The foot of a bench dissolution tester carries a tower and eight stations, 500 N in all. Datum: tower axis, bench at z 0, angles from the front, x right, y rearward; mm.
- Stations every 32.5° from −113.75°, standing at z 45, each on two 4 mm dowels 142 out, 36.5 to either side.
- Per station a 67 × 9 socket, long side radial, its middle 153 out and 24 left, with 1.5 round it for a seal. Its ring board's top lies at z 29, on M3 screws at radii 120 and 191 at each station's angle. The board reaches from radius 115 to 197 and to 140° on either side, carries 230 V and earths this part.
- Tower posts: M6, radius 104.5, at 0° and ±130°.
- Board pillars: M3, x ±51, y −44.1 and 55.9.
- Cable ways: 35 mm, x ±78, y 20, with grommets for a 3 mm wall.
- Feet: M8, radius 280, ±32.5° and ±130°, z 12.
- Underside cover: six M4, radius 203, every 65° from −162.5°, z 12.
- Lamp pegs: 9 mm, radial, z 25, one per station. Each lamp's two leads run inward to the ring board's underside.
- Vessels hang at radius 270; spills must stay off the sockets.
- 200 a year.

Spills and stiffness shape this piece. It is a tray of 325 radius round a raised plinth. The tray's floor lies at z 35, its rim at 42 and the plinth at 45, so a full tray runs over outward, 3 below the sockets' windows. Two 12 mm drains help.

I cast it in sand in A356. A pattern suits 200 a year, while a pressure die for a 650 mm part would not pay. Floor and plinth are 4 thick. Below them stand 3.5 mm ribs: a ring at radius 203, which also takes the cover's screws, and radial ribs out to the rim. A second rib, a 240° arc, backs the tower. The recess for the front post's screw head cuts it to 5 of its 15 depth, so it works as two arcs. Bosses drop to each screw and dowel. Left whole, the cover's bosses at ±32.5° and ±97.5° come within 0.6 of the ring board's edge, and a sand casting of this size can stray by 1 or more. Those four are milled back to radius 199, from below up to z 31, which leaves 2 round the threads and 2 to the board.

Walls have 1.5 to 3° of draft. Tower and stations need a flat seat, and sand alone leaves it too uneven: the casting carries 1.5 more on the plinth's top out to radius 198, which is milled off down to z 45. The ring board's sixteen bosses set the sockets' height and take the earth, so they too carry 1.5 more, which is milled off up to z 29, and their ends are left free of paint. Dowel holes are bored 0.02 under size for a press fit, and socket windows are 70 by 12. The rear is cut flat at y 225.

The model, in CadQuery:

```python
"""Base."""

import math
import cadquery as cq

BAYS = 8
BAY_ANGLE = 32.5
SCREW_R = 164  # tower axis to the origin of a station's frame, whose x points outward
TRAY_Z = 35
SEAT_Z = 45  # tower and columns stand on a plinth above the rim, so that a full tray spills outward
TIGHT = 0.02
PITCH = {2.5: 0.45, 3: 0.5, 4: 0.7, 5: 0.8, 6: 1, 8: 1.25}
CLEAR = {2.5: 2.9, 3: 3.4, 4: 4.5, 5: 5.5, 6: 6.6}
BASE_R, BASE_LOW, RIM_Z, RIM_WALL = 325, 10, 42, 6
BASE_REAR, BASE_WALL, BASE_DRAFT = 225, 4, 1.5
RING_R, RIB_LOW, RIB_W = 203, 12, 3.5  # ring rib round the socket board
HUB_RIB_R, HUB_RIB_SPAN, HUB_RIB_H = 108, 240, 15  # rib under the tower
PLINTH_R = 205
FOOT_R, FOOT_ANGLES, FOOT_H = 280, (-130, -32.5, 32.5, 130), 12
COVER_ANGLES = (-162.5, -97.5, -32.5, 32.5, 97.5, 162.5)
DUCT_AT, DUCT_D, DUCT_WALL, DUCT_SEAT = [(-78, 20), (78, 20)], 35, 3, 43  # cable ways into the tower
DRAINS, DRAIN_D = [(-150, 170), (150, 170)], 12
LAMP_Z = 25
LAMP_PEG = 9
CARD_Y = -24
CARD_X = -11
SOCKET_L = 67
SOCKET_W = 9
SEAL_GAP = 1.5
RING_BOARD_Z = 29
RING_BOARD_OUT = 197
RING_BOARD_SPAN = 280
RING_BOARD_GAP = 2  # from the board to the cover's bosses, which are milled back for it
RING_SCREW_R = (120, 191)
LAMP_WAY = 5
LAMP_WAY_D = 8
LAMP_WAY_DEPTH = 16
TOWER_R = 111.5
SHELL_T = 1
SHEET_BEND = 2
TOWER_WRAP = 130
TOWER_RUN = 12
POST_D = 12
POST_ANGLES = (-130, 0, 130)
POST_R = TOWER_R - SHELL_T - POST_D / 2
WRAP = math.radians(TOWER_WRAP)
PANEL_Y = -TOWER_R * math.cos(WRAP) + TOWER_RUN * math.sin(WRAP) + (SHEET_BEND + SHELL_T) * (1 + math.cos(WRAP))
CONTROL_L = 130
CONTROL_Y = PANEL_Y - 1 - CONTROL_L / 2
CONTROL_HOLES = [(x, y) for x in (-51, 51) for y in (-60, 40)]
PORT_AT = [(-22, -36.5), (-22, 36.5)]


def tan(degrees):
    return math.tan(math.radians(degrees))


def polar(radius, angle):
    """A point on the floor plan; angles count from the front, toward the right."""
    return radius * math.sin(math.radians(angle)), -radius * math.cos(math.radians(angle))


def bay_angle(i):
    return (i - (BAYS - 1) / 2) * BAY_ANGLE


def bay(i):
    return cq.Location((0, 0, 0), (0, 0, 1), bay_angle(i) - 90) * cq.Location((SCREW_R, 0, 0))


def disc(d, z0, z1, at=((0, 0),), taper=0):
    """Round bosses from z0 to z1; with a taper they narrow toward z1."""
    height = abs(z1 - z0)
    foot, way = cq.Vector(0, 0, z0), cq.Vector(0, 0, 1 if z1 > z0 else -1)
    if taper:
        boss = cq.Solid.makeCone(d / 2, d / 2 - height * tan(taper), height, foot, way)
    else:
        boss = cq.Solid.makeCylinder(d / 2, height, foot, way)
    return cq.Workplane("XY").pushPoints(list(at)).eachpoint(lambda loc: boss.moved(loc))


def holes(points, d, z, depth):
    """Holes that go up from z, or down with a negative depth."""
    return disc(d, z - math.copysign(0.5, depth), z + depth, points)


def pilot_depth(size, depth):
    return depth + math.ceil(3 * PITCH[size])


def tapped(points, size, z, depth):
    """Blind metric threads with their tap drill."""
    return holes(points, size, z, depth).add(holes(points, size - PITCH[size], z, pilot_depth(size, depth)))


def cast_pocket(face, z0, z1, draft):
    """The sand that forms a pocket, with round corners and a filleted floor."""
    rounded = face.outerWire().offset2D(-3)[0].offset2D(3)[0]
    return (
        cq.Workplane(obj=rounded)
        .toPending()
        .extrude(z1 - z0, taper=draft)
        .faces(">Z")
        .edges()
        .fillet(2)
    )


def sector(inner, outer, start, end, z):
    """A part of a ring between two plan angles."""
    middle = (start + end) / 2
    return (
        cq.Workplane("XY", origin=(0, 0, z))
        .moveTo(*polar(outer, start))
        .threePointArc(polar(outer, middle), polar(outer, end))
        .lineTo(*polar(inner, end))
        .threePointArc(polar(inner, middle), polar(inner, start))
        .close()
    )


def in_bays(points, count=BAYS):
    """Points in a station's frame, as plan points for each station."""
    return [(bay(i) * cq.Location((x, y, 0))).toTuple()[0][:2] for i in range(count) for x, y in points]


FEET = [polar(FOOT_R, a) for a in FOOT_ANGLES]
COVER_SCREWS = [polar(RING_R, a) for a in COVER_ANGLES]
POSTS = [polar(POST_R, a) for a in POST_ANGLES]
DOWELS = in_bays(PORT_AT)
RING_SCREWS = [polar(radius, bay_angle(i)) for radius in RING_SCREW_R for i in range(BAYS)]
STANDOFFS = [(x, CONTROL_Y + y) for x, y in CONTROL_HOLES]
LAMP_WAYS = [polar(RING_R, bay_angle(i) + LAMP_WAY) for i in range(BAYS)]
CEILING_Z = SEAT_Z - BASE_WALL
DOWEL_D = 4
POST_BOSS_Z, HUB_RIB_Z = CEILING_Z - 5, CEILING_Z - HUB_RIB_H


def base_outline(z, inset=0):
    """A circle with a flat rear and round rear corners."""
    radius, rear, corner = BASE_R - inset, BASE_REAR - inset, 40 - inset
    cy = rear - corner
    cx = math.sqrt((radius - corner) ** 2 - cy**2)
    side = math.atan2(cy, cx)
    middle = (side + math.pi / 2) / 2
    tx, ty = radius * math.cos(side), radius * math.sin(side)
    mx, my = cx + corner * math.cos(middle), cy + corner * math.sin(middle)
    return (
        cq.Workplane("XY", origin=(0, 0, z))
        .moveTo(tx, ty)
        .threePointArc((mx, my), (cx, rear))
        .lineTo(-cx, rear)
        .threePointArc((-mx, my), (-tx, ty))
        .threePointArc((0, -radius), (tx, ty))
        .close()
    )


def base_casting():
    """A tray with a raised rim round a plinth, parted at the tray's floor."""
    base = (
        base_outline(TRAY_Z)
        .extrude(BASE_LOW - TRAY_Z, taper=BASE_DRAFT)
        .union(base_outline(TRAY_Z).extrude(RIM_Z - TRAY_Z, taper=BASE_DRAFT))
        .cut(base_outline(RIM_Z, RIM_WALL - 0.5).extrude(TRAY_Z - RIM_Z, taper=3))
        .faces(">Z")
        .edges()
        .fillet(1.5)
    )
    base = base.union(disc(2 * PLINTH_R, TRAY_Z, SEAT_Z, taper=3)).faces(">Z").edges().fillet(3)
    base = base.cut(base_outline(BASE_LOW, RIM_WALL - 1.5).extrude(RIB_LOW - BASE_LOW, taper=3))

    ribs = (
        cq.Workplane("XY", origin=(0, 0, RIB_LOW))
        .polarArray((BASE_R + RING_R) / 2, -90 - BAYS / 2 * BAY_ANGLE, BAY_ANGLE, BAYS + 1, fill=False)
        .rect(BASE_R - RING_R + 4, RIB_W)
        .extrude(-1)
    )
    bays = (
        base_outline(RIB_LOW, RIM_WALL - 1)
        .extrude(-1)
        .cut(disc(2 * RING_R + RIB_W, RIB_LOW, RIB_LOW - 1))
        .cut(ribs)
        .union(disc(2 * RING_R - RIB_W, RIB_LOW, RIB_LOW - 1))
        .cut(disc(16, RIB_LOW, RIB_LOW - 1, FEET))
        .cut(disc(10, RIB_LOW, RIB_LOW - 1, COVER_SCREWS))
    )
    *under_tray, under_plinth = sorted(bays.faces(">Z").vals(), key=lambda face: face.Area())
    for face in under_tray:
        base = base.cut(cast_pocket(face, RIB_LOW, TRAY_Z - BASE_WALL, BASE_DRAFT))
    base = base.cut(cast_pocket(under_plinth, RIB_LOW, CEILING_Z, BASE_DRAFT))

    hub_rib = sector(HUB_RIB_R - 2.5, HUB_RIB_R + 2.5, -HUB_RIB_SPAN / 2, HUB_RIB_SPAN / 2, CEILING_Z)
    return (
        base.union(hub_rib.extrude(HUB_RIB_Z - CEILING_Z, taper=BASE_DRAFT))
        .union(disc(16, CEILING_Z, POST_BOSS_Z, POSTS, taper=2))
        .union(disc(9, CEILING_Z, RING_BOARD_Z, RING_SCREWS, taper=2))
        .union(disc(11, CEILING_Z, POST_BOSS_Z - 2, DOWELS + STANDOFFS, taper=2))
    )


base = base_casting()

# Milled: the cover's bosses beside the board
beside_board = sector(
    RING_BOARD_OUT - 1, RING_BOARD_OUT + RING_BOARD_GAP, -RING_BOARD_SPAN / 2, RING_BOARD_SPAN / 2, RIB_LOW - 1
)
base = base.cut(beside_board.extrude(RING_BOARD_Z + RING_BOARD_GAP - RIB_LOW + 1))

socket_window = (
    cq.Workplane("XY")
    .box(SOCKET_L + 2 * SEAL_GAP, SOCKET_W + 2 * SEAL_GAP, BASE_WALL + 2, centered=(True, True, False))
    .edges("|Z")
    .fillet(1.5 + SEAL_GAP)
    .translate((CARD_X, CARD_Y, CEILING_Z - 1))
    .val()
)
for i in range(BAYS):
    base = base.cut(cq.Workplane(obj=socket_window.moved(bay(i))))

base = (
    base.cut(holes(DOWELS, DOWEL_D - TIGHT, SEAT_Z, POST_BOSS_Z - 3 - SEAT_Z))
    .cut(holes(POSTS, CLEAR[6], SEAT_Z, HUB_RIB_Z - SEAT_Z))
    .cut(holes(POSTS, 12, HUB_RIB_Z, POST_BOSS_Z - HUB_RIB_Z))
    .cut(holes(STANDOFFS, 3, SEAT_Z, POST_BOSS_Z - 3 - SEAT_Z))
    .cut(holes(FEET, 8, FOOT_H, TRAY_Z - FOOT_H + 1))
    .cut(tapped(COVER_SCREWS, 4, RIB_LOW, 9))
    .cut(tapped(RING_SCREWS, 3, RING_BOARD_Z, 8))
)

for i in range(BAYS):
    outward = cq.Plane(
        origin=(*polar(BASE_R, bay_angle(i)), LAMP_Z), xDir=(0, 0, 1), normal=(*polar(1, bay_angle(i)), 0)
    )
    lamp = cq.Workplane(outward).workplane(offset=0.5).circle(LAMP_PEG / 2).extrude(-(RIM_WALL + 2.5))
    base = base.cut(lamp)

base = (
    base.cut(holes(LAMP_WAYS, LAMP_WAY_D, RIB_LOW, LAMP_WAY_DEPTH))
    .cut(holes(DUCT_AT, DUCT_D, SEAT_Z, -(BASE_WALL + 1)))
    .cut(holes(DUCT_AT, DUCT_SEAT, CEILING_Z, BASE_WALL - DUCT_WALL))
    .cut(holes(DRAINS, DRAIN_D, TRAY_Z, -(BASE_WALL + 1)))
)

result = base
```
